One body must hold a robot joint's gear, motor, brake and board, and carry the next link on its side. Joint axis z; side connection along +x, centred at z 0.

- **Gear:** Ø110, seat z −32, twelve M4×35 at r 51, 23 mm of each inside the gear; O-ring 94×1.
- **Bearing plate:** Ø93, to z −28.
- **Stator:** Ø76, z −22.5 to 1.5; leads at r 32.5, 315°.
- **Bearing:** Ø37, z 8–15, 1 mm spring behind.
- **Brake bush:** Ø10, z 10–20, r 30, 120°. Star r 28 spins at z 20.5–22.5.
- **Board:** z 35, three M3, r 37, at 90/210/330°.
- **Cover:** four M3, r 51, at 45° and every 90°.
- **Seam ring:** Ø114.4, z −61 to −60.
- **Side face:** x 66.85, spigot Ø94×5, ten M4 at r 52, 30° apart, none toward ±z; radial M3 lock, +z side.

Wires run from side to board. Stops: 186 Nm. Splashes. 6,000 yearly.

At 6,000 a year a metal mould pays, so this is a gravity die casting in A356, machined where parts fit. Milling from solid would turn most of the block into chips.

The barrel is Ø118, which leaves 4 mm beside the gear. The seats of gear, plate, stator and bearing step down in size from the output end, so all are bored from that side and share one axis.

The cover's rim slants at 23°. It stands at z 61 over the side port, which keeps the port's face whole, and falls to z 11 at the back, where the board at z 35 lies open for plugging. A flat rim at the high level would bury the board.

The port runs into the barrel by a broad blend. The gear screws engage 35 − 23 = 12 mm, three diameters, which is ample in cast aluminium. Their holes run 15.4 mm deep to the drill's point, but the floor, from z −32 to −20, is only 12 mm thick. In a plain floor they would open into the board's room outside the O-ring, and splashes that pass the seam ring could follow the thread to the board. So a Ø9 boss, 6 mm high, closes each hole and leaves 12 + 6 − 15.4 = 2.6 mm of metal over its point. The screws' thread-locker then has only to hold, not to seal. A curved fence up to z 27 keeps the wires from the side port off the spinning star. It ends at 330° and does not guard the motor leads: their Ø8 hole at 315° reaches in to r 28.5, only 0.5 mm outside the star's circle and 7.5 mm below it, so a slack lead can touch the star. They must be tied outward to the board post at 330°, above the fence, before the motor runs. The motor cup, posts, fence and gear screw bosses have 1.5° of draft.

CAD program (CadQuery, mm):

```python
"""Large housing."""

import cadquery as cq
from math import cos, hypot, radians, sin, sqrt, tan

SHOULDER_OFFSET = 135.85


class LARGE:
    r, wall, port_r, port, mouth, cut, blend_top = 59, 4, 57.5, SHOULDER_OFFSET - 69, 60, 36, 59
    rim, bolt, bolt_length, bolt_r, bolt_places, spigot_r, align_length = 4, 4, 12, 52, 12, 47, 12
    cap_screw_r, cap_screws = 51, (45, 315, 135, 225)
    gear_r, seat, brim, race = 55, -32, 3, 20
    gear_screw_r, gear_screws, gear_screw_length = 51, 12, 35
    floor, port_end, plate_r, plate, stator_r, stack_top, cup_wall = -20, 26.5, 46.5, 4, 38, 1.5, 3.5
    bearing_r, bearing_width, brim_seal_r = 18.5, 7, 48
    pin_r, pin_angle, post_r, lead_r, lead_angle, lead_hole = 30, 120, 37, 32.5, 315, 8


SLANT = 23
CAP_BOSS_R, CAP_THREAD = 4.2, 6.5
SPIGOT = 5
NOSE = 1
NOSE_STEP = 1.8
ALIGN_DEPTH = 3
CAST_DRAFT = 1.5
DECK_UNDER, DECK = 8, 13  # the motor's rear wall
PRELOAD = 1
SHOULDER = 2.5
PORT_SILL = 1.5
CORD_SEAT = 0.8
GEAR_BOSS_R, GEAR_BOSS = 4.5, 6  # on the floor, over each gear screw's hole
GUIDE_FLOOR = 9.5
GUIDE_TOP = 20
GUIDE_BUSH, GUIDE_BOSS_R, GUIDE_VENT = 10, 7, 3.3  # ISO 3547 wrapped bush 8 x 10 x 10
BOARD_SEAT = 35
POSTS, POST_THREAD = (90, 210, 330), 8
FENCE, FENCE_TOP, FENCE_START, FENCE_SPAN = 3, 27, -30, 75
PITCH = {2: 0.4, 2.5: 0.45, 3: 0.5, 4: 0.7, 6: 1, 8: 1.25, 12: 1.5}
FLIP = cq.Location((0, 0, 0), (1, 0, 0), 180)


def taper(depth, angle):
    return depth * tan(radians(angle))


def polar(r, angle, z=0):
    return r * cos(radians(angle)), r * sin(radians(angle)), z


def around(r, angles, z=0):
    return [cq.Location((0, 0, 0), (0, 0, 1), a) * cq.Location((r, 0, z)) for a in angles]


def evenly(count, start=0):
    return [360 * (k + start) / count for k in range(count)]


def radial(r, angle, z):
    """A place whose z points away from the axis."""
    return around(r, [angle], z)[0] * cq.Location((0, 0, 0), (0, 1, 0), 90)


def half_section(corners):
    """Corners (r, z), (r, z, chamfer) or (r, z, radius, "round") as a sketch to revolve about z."""
    points = [c[:2] for c in corners]
    sketch = cq.Sketch().polygon([*points, points[0]])
    for r, z, *edge in corners:
        if edge:
            corner = sketch.reset().vertices(cq.selectors.NearestToPointSelector((r, z, 0)))
            sketch = corner.fillet(edge[0]) if edge[1:] else corner.chamfer(edge[0])
    return sketch.reset()


def turned(corners):
    return cq.Workplane("XZ").placeSketch(half_section(corners)).revolve(360, (0, 0, 0), (0, 1, 0))


def ring(inner_r, outer_r, z0, z1):
    return turned([(inner_r, z0), (outer_r, z0), (outer_r, z1), (inner_r, z1)])


def drafted(r, z_small, z_large, angle):
    """A cone of radius r at z_small that widens toward z_large."""
    return turned([(0, z_small), (r, z_small), (r + taper(abs(z_large - z_small), angle), z_large), (0, z_large)])


def tapped(size, depth):
    """A blind tapped hole below z = 0, with the tap drill two pitches deeper."""
    core_r, end = (size - PITCH[size]) / 2, -depth - 2 * PITCH[size]
    return turned([(0, 0), (size / 2, 0), (size / 2, -depth), (core_r, -depth), (core_r, end), (0, end - taper(core_r, 20))])


def put(shape, places):
    return cq.Workplane("XY").newObject([shape.val().moved(place) for place in places])


def bolt_angles(s):
    """A connection's screws: an even circle, less the two places in line with the alignment screw."""
    return [a for a in evenly(s.bolt_places) if a % 180]


def bolt_thread(s):
    return s.bolt_length - s.rim + 0.7


def align_place(s):
    return radial(s.port_r - 0.5, 0, -ALIGN_DEPTH)


def cut_connection(body, s, face):
    """The female half of a connection, below z = 0 of face: pilot bore, screw circle and alignment screw."""
    pilot = turned([(0, 0), (s.spigot_r + 0.5, 0), (s.spigot_r, -0.5), (s.spigot_r, -SPIGOT - 0.5), (0, -SPIGOT - 0.5)])
    align = turned([(0, 4), (3.25, 4), (3.25, 0), (1.5, 0), (1.5, -s.align_length), (0, -s.align_length)])
    return (
        body.cut(put(pilot, [face]))
        .cut(put(tapped(s.bolt, bolt_thread(s)), [face * p for p in around(s.bolt_r, bolt_angles(s))]))
        .cut(put(align, [face * align_place(s)]))
    )


def port_face(s):
    return cq.Plane(origin=(s.port, 0, 0), xDir=(0, 0, 1), normal=(1, 0, 0)).location


def rim_plane(s):
    return cq.Plane(cq.Location((0, 0, s.cut), (0, 1, 0), -SLANT))


def rim_height(s, angle):
    """Where a cap screw's axis meets the housing's slanted rim."""
    return s.cut + taper(polar(s.cap_screw_r, angle)[0], SLANT)


def port_blend(s):
    """The side port: a loft from its round face to a saddle on the barrel."""
    def saddle(share):
        points = []
        for angle in evenly(32):
            up, side, _ = polar(1, angle)
            foot = (abs(side / (s.r - 0.5)) ** 2.6 + abs(up / (s.blend_top if up > 0 else s.mouth - 0.5)) ** 2.6) ** (-1 / 2.6)
            r = s.port_r + (foot - s.port_r) * share ** 2
            lift = (hypot(s.port, s.port_r * side) - s.r) * (1 - share) ** 2 - 0.2 * share
            points.append((sqrt((s.r + lift) ** 2 - (r * side) ** 2), r * side, r * up))
        return points

    rows = [saddle(k / 6) for k in range(7)] + [[(0, y / 2, z / 2) for _, y, z in saddle(1)]]
    wires = [
        cq.Wire.assembleEdges([
            cq.Edge.makeSpline([cq.Vector(*p) for p in row], periodic=True, parameters=[float(k) for k in range(len(row) + 1)])
        ])
        for row in rows
    ]
    faces = [
        cq.Face.makeFromWires(wires[0]),
        *[f for f in cq.Solid.makeLoft(wires[:-1]).Faces() if f.geomType() != "PLANE"],
        *[f for f in cq.Solid.makeLoft(wires[-2:], True).Faces() if f.geomType() != "PLANE"],
        cq.Face.makeFromWires(wires[-1]),
    ]
    return cq.Workplane(obj=cq.Solid.makeSolid(cq.Shell.makeShell(faces)).fix())


def housing_skin(s):
    return (
        cq.Workplane(cq.Plane(origin=(0, 0, -s.mouth - NOSE), xDir=(-1, 0, 0), normal=(0, 0, 1)))
        .circle(s.r)
        .extrude(3 * s.r)
        .union(port_blend(s))
        .cut(cq.Workplane(rim_plane(s)).box(400, 400, 250, centered=(True, True, False)))
    )


def boss_top(s):
    return DECK_UNDER + s.bearing_width + PRELOAD + SHOULDER


def solenoid_place(s):
    return around(s.pin_r, [s.pin_angle])[0]


def fence_outline(s, z):
    """The fence's outline at height z: a slot along an arc, wider toward the deck."""
    r, half = s.post_r - 2, FENCE / 2 + taper(FENCE_TOP - z, CAST_DRAFT)
    start, end = FENCE_START, FENCE_START + FENCE_SPAN
    middle = (start + end) / 2

    def tip(angle, way):
        x, y, _ = polar(r, angle)
        return x - way * half * sin(radians(angle)), y + way * half * cos(radians(angle))

    return (
        cq.Workplane("XY", origin=(0, 0, z))
        .moveTo(*polar(r - half, start)[:2])
        .threePointArc(polar(r - half, middle)[:2], polar(r - half, end)[:2])
        .threePointArc(tip(end, 1), polar(r + half, end)[:2])
        .threePointArc(polar(r + half, middle)[:2], polar(r + half, start)[:2])
        .threePointArc(tip(start, -1), polar(r - half, start)[:2])
        .close()
        .val()
    )


def motor_cup(s):
    """What stands on the gear seat inside the barrel: stator seat, rear wall, bosses for bearing and brake pin, board posts and a fence."""
    cup_r, boss_r = s.stator_r + s.cup_wall, s.bearing_r + 3
    foot_r = cup_r + taper(DECK - s.floor, CAST_DRAFT)
    cup = turned([
        (0, s.floor - 1), (foot_r + 2, s.floor - 1), (foot_r + 2, s.floor), (foot_r, s.floor, 1.5, "round"), (cup_r, DECK, 0.8, "round"),
        (boss_r + 0.3, DECK, 1.5, "round"), (boss_r, boss_top(s), 0.8, "round"), (0, boss_top(s)),
    ])
    cup = cup.union(put(drafted(3, BOARD_SEAT, DECK, CAST_DRAFT), around(s.post_r, POSTS)))
    cup = cup.union(put(drafted(GUIDE_BOSS_R, GUIDE_TOP, DECK - 1, CAST_DRAFT), [solenoid_place(s)]))
    web = (  # the web between the two bosses
        cq.Workplane("XY", origin=(0, 0, boss_top(s) - 1))
        .center(s.pin_r / 2, 0)
        .rect(s.pin_r, GUIDE_BUSH)
        .extrude(DECK - boss_top(s), taper=-CAST_DRAFT)
        .rotate((0, 0, 0), (0, 0, 1), s.pin_angle)
    )
    # keeps the wires from the side port off the brake star
    fence = cq.Solid.makeLoft([fence_outline(s, FENCE_TOP), fence_outline(s, DECK - 1)], True)
    return cup.union(web).union(cq.Workplane(obj=fence))


def rear_room(s):
    """The room under the cap, round the motor and between the bosses of the cap screws."""
    top = s.cut + taper(s.r, SLANT) + 4
    room = turned([(0, s.floor), (s.r - s.wall - taper(top - s.floor, 1), s.floor, 1.5, "round"), (s.r - s.wall, top), (0, top)])
    for angle in s.cap_screws:
        height = rim_height(s, angle) + 7 - s.floor
        width = 2 * (CAP_BOSS_R + taper(height, 1)) - 1
        boss = (
            cq.Workplane("XY", origin=(0, 0, s.floor - 1))
            .center(s.cap_screw_r + 5, 0)
            .slot2D(10 + width, width)
            .extrude(height, taper=1)
            .rotate((0, 0, 0), (0, 0, 1), angle)
        )
        room = room.cut(boss)
    return room


def port_room(s):
    """The way from the side port into the rear room, above the gear seat."""
    mouth_r, end = s.spigot_r - 1, s.port_end
    sill = cq.Plane(cq.Location((end, 0, s.floor + PORT_SILL), (0, 1, 0), CAST_DRAFT))
    return put(drafted(mouth_r - taper(s.port - end, CAST_DRAFT), end - s.port, 4, CAST_DRAFT), [port_face(s)]).intersect(
        cq.Workplane(sill).box(300, 300, 150, centered=(True, True, False))
    )


def housing_bore(s):
    """Seats of gear, O-ring, bearing plate, stator and rear bearing, all bored from the output side."""
    end, step, spring_z = -s.mouth - NOSE, s.seat + s.plate, DECK_UNDER + s.bearing_width + PRELOAD
    return [
        (0, end), (s.gear_r + 0.4, end), (s.gear_r, end + 0.4), (s.gear_r, s.seat), (s.brim_seal_r, s.seat), (s.brim_seal_r, s.seat + CORD_SEAT),
        (s.plate_r, s.seat + CORD_SEAT, 0.3), (s.plate_r, step), (s.stator_r, step, 0.5), (s.stator_r, s.stack_top), (s.stator_r - 1, s.stack_top), (s.stator_r - 1, DECK_UNDER),
        (s.bearing_r, DECK_UNDER, 0.5), (s.bearing_r, spring_z), (s.bearing_r - 2, spring_z), (s.bearing_r - 2, boss_top(s)), (0, boss_top(s)),
    ]


def gear_thread(s):
    return s.gear_screw_length - s.race - s.brim + 2 * PITCH[s.bolt]


s = LARGE

part = housing_skin(s).cut(rear_room(s)).cut(port_room(s)).union(motor_cup(s))
# The gear screws' holes are deeper than the floor: these bosses keep them blind, and splashes out.
part = part.union(put(drafted(GEAR_BOSS_R, s.floor + GEAR_BOSS, s.floor - 1, CAST_DRAFT), around(s.gear_screw_r, evenly(s.gear_screws))))
part = part.cut(turned(housing_bore(s)))
part = part.cut(ring(s.r - NOSE_STEP, s.r + 1, -s.mouth - NOSE, -s.mouth))
part = cut_connection(part, s, port_face(s))
part = part.cut(put(tapped(s.bolt, gear_thread(s)), [p * FLIP for p in around(s.gear_screw_r, evenly(s.gear_screws), s.seat)]))
for angle in s.cap_screws:
    place = polar(s.cap_screw_r, angle, rim_height(s, angle) - 1)
    part = part.cut(cq.Workplane("XY", origin=place).circle(2).extrude(3))
    part = part.cut(tapped(3, CAP_THREAD).translate(place))
part = part.cut(put(tapped(3, POST_THREAD), around(s.post_r, POSTS, BOARD_SEAT)))
guide = turned([(0, DECK_UNDER), (GUIDE_VENT / 2, DECK_UNDER), (GUIDE_VENT / 2, GUIDE_FLOOR), (GUIDE_BUSH / 2, GUIDE_FLOOR), (GUIDE_BUSH / 2, GUIDE_TOP), (0, GUIDE_TOP)])
part = part.cut(put(guide, [solenoid_place(s)]))
part = part.cut(
    cq.Workplane("XY", origin=polar(s.lead_r, s.lead_angle, DECK_UNDER)).circle(s.lead_hole / 2).extrude(DECK - DECK_UNDER)
)

result = part
```
